The inner side of a robot's wheel hub needs a cover that carries one wheel bearing and turns the brake's disc. Measured outward from the wheel carrier's face, the hub drum begins at 27, with 116 outside diameter, a 100 bore and six M3 threads on a 108 circle. The bearing, 35 outside, sits at 20 to 30 and takes up to 410 N. A fixed brake of 84 diameter fills the space up to 20, except for its 46 bore; its disc lies at 13 to 17, has a square hole of 38.2 with corners of 7, and passes on 6 N m. A fixed spacer of 22 diameter runs through the middle. An encoder ring, 40 inside and 52 outside, is bonded to the cover's outer side at 30. The hub warms to 65 C. Two per robot, 3,000 a year.

Bearing seat and drum must share one axis, so I turn the cover from 6061-T6 and cut the bearing seat and the locating spigot in the same chucking. The spigot is 99.95 across and 3 long. A flange 4 thick takes the six M3 screws and begins at 23, which leaves 3 to the brake.

The bearing seat is bored to 34.98. Aluminium grows more than the steel ring: from 20 to 65 C the seat gains 35 x 45 x 11.6e-6 = 0.018 on it. That leaves 0.002 of the 0.02 grip, and a 6003's outer ring may be 0.011 under size, so with the grip alone it could sit 0.009 loose in the warm hub and creep. I therefore set the ring into the warmed cover with high-strength retaining compound, on a bare and degreased seat, and keep the compound out of the balls. A worn bearing is then changed together with its cover. A shoulder at 20 locates the bearing.

A boss of 44 diameter reaches into the brake's 46 bore. From 11 to 18 it is milled to 38 across four flats, which drive the disc and let it float along the axis. The boss's round trims the square's corners, so they clear the disc's 7 mm radii. The 30 mm bore leaves at least 4 of metal behind the flats and clears the spacer. The cover is anodised, with the fits masked.

CAD program (build123d, mm):

```python
"""Hub cover."""

import math
from build123d import *

CLEAR = {3: 3.4, 4: 4.5, 5: 5.5, 6: 6.6}
BEARING = (17, 35, 10)  # 6003, with the clearance C3 of motor bearings
BEARING_SHOULDER = 30
HUB_D = 116
HUB_BORE = 100
HUB_BOSS = 44
HUB_PCD = 108
HUB_ROOM, HUB_SPLIT, HUB_WALL = (30, 61), 27, 4
BEARING_GRIP = 0.02  # at 20 C; in the warm hub retaining compound holds the ring
BRAKE_SQUARE = 38
BRAKE_HUB_Z = (11, 18)
Z = Vector(0, 0, 1)


def cut(*shapes):
    add(shapes, mode=Mode.SUBTRACT)


def rod(at, way, d, length, taper=0):
    """A cylinder from a point; with a taper in degrees it widens on its way."""
    plane = Plane(Vector(at), z_dir=way)
    return Solid.make_cone(d / 2, d / 2 + length * math.tan(math.radians(taper)), length, plane) if taper else Solid.make_cylinder(d / 2, length, plane)


def holes(spots, d, z0=-1, z1=10):
    cut(*(rod((x, y, z0), Z, d, z1 - z0) for x, y, *_ in spots))


def stepped(*steps, edge=0.5, inside=False):
    """The corners of a turned outline from (diameter, from z, to z) steps, with a chamfer on every edge that stands out."""
    way, points = -1 if inside else 1, []
    for k, (d, z0, z1) in enumerate(steps):
        r = d / 2
        free = [not 0 <= n < len(steps) or way * (d - steps[n][0]) > 4 * edge for n in (k - 1, k + 1)]
        points += [(r - way * edge, z0), (r, z0 + edge)] if free[0] else [(r, z0)]
        points += [(r, z1 - edge), (r - way * edge, z1)] if free[1] else [(r, z1)]
    return points


COVER_END = BRAKE_HUB_Z[0]
COVER_SHOULDER = HUB_ROOM[0] - BEARING[2]
COVER_OUTLINE = stepped((HUB_BOSS, COVER_END, HUB_SPLIT - HUB_WALL), (HUB_D, HUB_SPLIT - HUB_WALL, HUB_SPLIT), (HUB_BORE - 0.05, HUB_SPLIT, HUB_ROOM[0]))
COVER_BORE = stepped((BEARING_SHOULDER, COVER_END, COVER_SHOULDER), (BEARING[1] - BEARING_GRIP, COVER_SHOULDER, HUB_ROOM[0]), inside=True)
HUB_SCREWS = [(HUB_PCD / 2 * math.cos(k * math.pi / 3), HUB_PCD / 2 * math.sin(k * math.pi / 3)) for k in range(6)]

with BuildPart() as cover:
    with BuildSketch(Plane.XZ):
        Polygon(*COVER_OUTLINE, *COVER_BORE[::-1], align=None)
    revolve(axis=Axis.Z)
    holes(HUB_SCREWS, CLEAR[3], 0, HUB_SPLIT)
    with BuildSketch(Plane.XY.offset(BRAKE_HUB_Z[0])):  # a square carries the brake's disc
        Circle(HUB_BOSS)
        Rectangle(BRAKE_SQUARE, BRAKE_SQUARE, mode=Mode.SUBTRACT)
    extrude(amount=BRAKE_HUB_Z[1] - BRAKE_HUB_Z[0], mode=Mode.SUBTRACT)

result = cover.part
```
